In a filament printer's hot end, a heater block at 300 °C hangs 3.2 mm below a cooled aluminium heat sink, and one part must join them while passing little heat. Their rear faces lie in one plane. Measured from the nozzle's axis and up from the nozzle's tip, the heat sink has M2 threads 4 mm to each side at 28.7 mm, and the block has two on the axis at 18 and 10 mm. A silicone sleeve leaves 3.4 mm behind the plane for part and screw heads, and 16.8 mm in width, but only 14.4 mm at its mouth, just above the block. A print that curls up can knock the tip with 30 N from any side. 200,000 a year.

Strength and heat flow pull against each other here, so the part is a flat fork that is narrow only where the temperature drops. I stamp it from 1.2 mm stainless 301, a poor conductor that is strong when hard-rolled; with 2 mm screw heads it fills 3.2 of the 3.4 mm.

Two necks, each 1.9 mm wide and about 4 mm long, cross the gap. They pass 16 W/mK × 4.56 mm² × 250 K / 4.2 mm = 4.3 W. A plain plate as wide as the fork would pass about 15 W.

A knock from front or back is the worst. It acts 25.6 mm below the necks' upper end: 30 × 25.6 / 0.91 mm³ = 840 MPa, near the yield of hard 301, so this needs a test with the block hot. Sideways, the necks stand 11.5 mm apart and are far stronger.

Inner corners are rounded by 0.8 mm or more, and the screw holes are 2.3 mm.

The part in CadQuery (millimetres):

```python
"""Heater mount. The nozzle's axis is the z axis, with the nozzle's tip at z = -83; y points to the rear."""

import cadquery as cq

SINK_BACK = 9
MOUNT_SCREWS = [(-4, -54.3), (4, -54.3), (0, -65), (0, -73)]

MOUNT_THICK, MOUNT_PASS = 1.2, 2.3
MOUNT_OUTLINE = [(4.8, -61.6, 1), (4.8, -57.4, 0.8), (1.3, -57, 1.5), (1.3, -51.6, 1.5), (6.7, -51.6, 1.5), (6.7, -64.5, 2), (3, -68, 2), (3, -76, 1.5)]

corners = MOUNT_OUTLINE + [(-x, z, r) for x, z, r in MOUNT_OUTLINE[::-1]]

mount = (
    cq.Workplane("XZ", origin=(0, SINK_BACK, 0))
    .polyline([(x, z) for x, z, r in corners])
    .close()
    .pushPoints(MOUNT_SCREWS)
    .circle(MOUNT_PASS / 2)
    .extrude(-MOUNT_THICK)
)

for x, z, radius in corners:
    corner = cq.selectors.NearestToPointSelector((x, SINK_BACK + MOUNT_THICK / 2, z))
    mount = mount.edges("|Y").edges(corner).fillet(radius)

result = mount
```
